This screw sets the height of a pipette's first plunger stop, for factory calibration. One millimetre of height is 408 µl, and the setting must outlast autoclaving at 121 °C.

Heights in mm from the handle's foot:

- Frame: M14 × 1 internal thread up to 10.8, then a bore of 12.5.
- Spring seat: screwed up from below, its flat top locks the screw at 6.2.
- Blow-out sleeve: a hexagonal flange, 8.8 across flats and 1.2 thick, is pressed up by 10.9 N and must rest with its top at 14.2. Its round nose, 6.3 across, continues up to 16. The sleeve slides 2.5 down in use. A key in it must turn the screw.
- Correction ring: bore 12.52 from 13.75 up to a shoulder at 16. It turns 60° each way on this screw.
- The volume nut above comes down to 16.2.

Quantity: 20,000 a year.

A hundredth of a millimetre here is 4 µl, so the screw needs a stiff material that keeps its size through steam. I chose PPS with 40% glass, moulded with its thread formed by two slides.

A pitch of 1 mm gives 408/360 = 1.1 µl a degree, fine enough to set with a hand key. The thread is 4 mm long and ends 0.6 mm below the end of the frame's, which leaves 0.6 × 408 = 245 µl of upward adjustment.

Inside is a hexagon, 9.25 mm across flats at the mouth and narrowing by 0.6° a side for the core. The sleeve slides freely in it, but turns the screw when a key turns the sleeve. It ends at a ledge 1.2 mm thick, which the sleeve's flange rests against; a 6.7 mm hole lets the nose through.

Above the thread the outside is a plain 12.4 mm journal for the correction ring, with 0.06 mm of play a side. Its top at 15.4 mm stays below the nut.

CAD program (FreeCAD, mm):

```python
"""Calibration screw. Carries the first stop. For lasting calibration, a 3 mm key in the blow-out sleeve turns it, 1.1 ul a degree,
while the correction ring stays as it is. z = 0 is the screw's lower end, 6.2 mm above the handle's foot."""

import math

import FreeCAD as App
import Part
from FreeCAD import Vector

DRAFT = 0.6
BASE_THREAD = 14
SEAT_H = 2.7
SEAT_L = 3.5
LEDGE_H = 14.2
SLEEVE_AF = 8.8
CUP_H, CUP_L, CUP_THREAD_L, CUP_R = SEAT_H + SEAT_L, 9.2, 4, 6.2


def profile(*points):
    """The half section (r, z) of a round piece."""
    corners = [Vector(u, 0, v) for u, v in points]
    return Part.Face(Part.makePolygon(corners + corners[:1]))


def hexagon(z, across):
    """The corners of a hexagon, the first one on +x."""
    radius = across / 2 / math.cos(math.radians(30))
    angles = [math.radians(60 * i) for i in range(6)]
    return [Vector(radius * math.cos(a), radius * math.sin(a), z) for a in angles]


def tapered_hexagon(across, height, taper):
    """A hexagonal prism on z = 0 that narrows upwards by taper degrees a side."""
    low = hexagon(0, across)
    high = hexagon(height, across - 2 * height * math.tan(math.radians(taper)))
    outlines = [low, high]
    for i in range(6):
        j = (i + 1) % 6
        outlines.append([low[i], low[j], high[j], high[i]])
    faces = [Part.Face(Part.makePolygon(o + o[:1])) for o in outlines]
    return Part.makeSolid(Part.makeShell(faces))


r = BASE_THREAD / 2
screw = profile(
    (3.35, 0), (r, 0), (r, CUP_THREAD_L), (CUP_R, CUP_THREAD_L), (CUP_R, CUP_L - 0.3), (CUP_R - 0.3, CUP_L), (3.35, CUP_L)
).revolve(Vector(0, 0, 0), Vector(0, 0, 1), 360)
screw = screw.cut(tapered_hexagon(SLEEVE_AF + 0.45, LEDGE_H - CUP_H, DRAFT))

result = screw
Part.show(result)
```
